An 18 kg battery slides down into a drone's open bay, and two of these keep it from jumping out.

- Each turns on a fixed 5 mm shoulder screw, whose head stands 5.2 mm above a flat round boss 29 mm wide.
- The edge of the battery's lid is 24 mm from the screw's axis at its top, and 22 mm lower down. The lid's top lies 0.6 mm below the boss's face.
- Toward the drone's middle a tongue of the lid, just as high, runs past the screw 23 mm from its axis. On the outer side the lid's end stands higher than the latch, and its corner comes within 39 mm of the axis.
- In a hard landing the battery pushes up with 180 N on each.
- Turned outward by 90°, away from the tongue, the latch must clear the battery's way completely.
- The boss has two conical dimples, 2.4 mm wide, 8.5 mm from the axis and 90° apart, to mark shut and open. The latch must stay in either by itself under vibration.
- Worked by gloved fingers, without tools, wet.
- Make 2,000 a year.

A flat turn button does the job, so I cut it by laser from 5 mm 6061 plate. That leaves 0.2 mm of play under the screw's head.

The nose reaches 36 mm from the pivot and lies 12 mm over the lid. When the battery pushes up, the 14 mm heel on the other side bears on the boss, so the screw is pulled and not bent. 180 N at the tip makes 6.5 N·m at the pivot. There the plate is about 17.5 mm wide less a 5.3 mm hole, which gives some 130 MPa, about half of yield.

Turned outward, half the plate's width points toward the lid's edge, 9 mm of the 22 available, and the heel toward its tongue, 14 mm of 23. On the way the nose passes the lid's raised corner with 3 mm to spare.

An M5 thread, 8.5 mm from the pivot, takes a bought ball plunger that clicks into the boss's dimples. It is tapped in a jig after cutting. The outline is rounded and tumbled for gloves, then anodised.

The model, in build123d:

```python
"""Battery latch. Its nose lies over the battery's cap, and its heel bears on the bay. Its ball plunger clicks in when it is shut and when it is open."""

import math
from collections import namedtuple
from build123d import *

DETENT_R = 8.5
BAY_LATCH_REACH = 36
BAY_LATCH_T = 5
PITCH = {3: 0.5, 4: 0.7, 5: 0.8, 6: 1, 8: 1.25, 10: 1.5}
UP = (0, 0, 1)
DOWN = (0, 0, -1)
CUT = Mode.SUBTRACT


def sin(a):
    return math.sin(math.radians(a))


def cos(a):
    return math.cos(math.radians(a))


def tan(a):
    return sin(a) / cos(a)


def facing(at, normal):
    return Location(Plane(tuple(at), z_dir=tuple(normal)))


def outline(points, plane=Plane.XY):
    """A closed sketch; a third number rounds that corner."""
    area = sum(a[0] * b[1] - a[1] * b[0] for a, b in zip(points, [*points[1:], points[0]]))
    with BuildSketch(plane) as sketch:
        Polygon(*[p[:2] for p in (points if area > 0 else points[::-1])], align=None)
        for x, y, r in (p for p in points if len(p) > 2):
            fillet(sketch.vertices().sort_by_distance((x, y, 0))[0], r)
    return sketch.sketch


def revolved(points):
    return Solid.revolve(outline(points, Plane.XZ).face(), 360, Axis.Z)


def rod(d, z0, z1, at=(0, 0), draft=0, mode=Mode.ADD):
    """An upright round of diameter d at z0 that narrows by the draft toward z1."""
    peg((*at, z0), UP if z1 > z0 else DOWN, d, abs(z1 - z0), draft, mode)


def peg(at, along, d, length, draft=0, mode=Mode.ADD):
    base = Plane(tuple(at), z_dir=tuple(along))
    add(Solid.make_cone(d / 2, d / 2 - length * tan(draft), length, base) if draft else Solid.make_cylinder(d / 2, length, base), mode=mode)


Bore = namedtuple("Bore", "at along d depth kind through sink fine", defaults=("drill", True, 0, 0))


def pitch_of(hole):
    return hole.fine or PITCH.get(hole.d, 0)


def drill(holes):
    """Cuts the holes. Threads are plain at their major diameter; a blind one is drilled three pitches deeper."""
    cutters = []
    for h in holes:
        r, deep, lead = h.d / 2, h.depth, 1.5
        side = [(r, -lead), (r, deep)] if not h.sink else [(h.sink / 2, -lead), (h.sink / 2, 0), (r, h.sink / 2 - r), (r, deep)]
        if h.kind == "tap" and not h.through:
            r, deep = r - pitch_of(h) / 2, deep + 3 * pitch_of(h)
            side += [(r, h.depth), (r, deep)]
        tip = 0 if h.through or h.kind == "flat" else r / tan(59)
        cutters.append(revolved([(0, -lead), *side, (0, deep + tip)]).moved(facing(h.at, h.along)))
    if cutters:
        add(cutters, mode=CUT)


LATCH_PLUNGER = Bore((-DETENT_R, 0, BAY_LATCH_T), DOWN, 5, BAY_LATCH_T, "tap")
drilled = True

with BuildPart() as latch:
    extrude(outline([(-BAY_LATCH_REACH, -6, 5), (0, -9, 30), (14, -7, 4), (14, 7, 4), (0, 9, 30), (-BAY_LATCH_REACH, 6, 5)]), BAY_LATCH_T, dir=UP)
    rod(5.3, 0, BAY_LATCH_T, mode=CUT)
    drill([LATCH_PLUNGER] * drilled)

result = latch.part
```
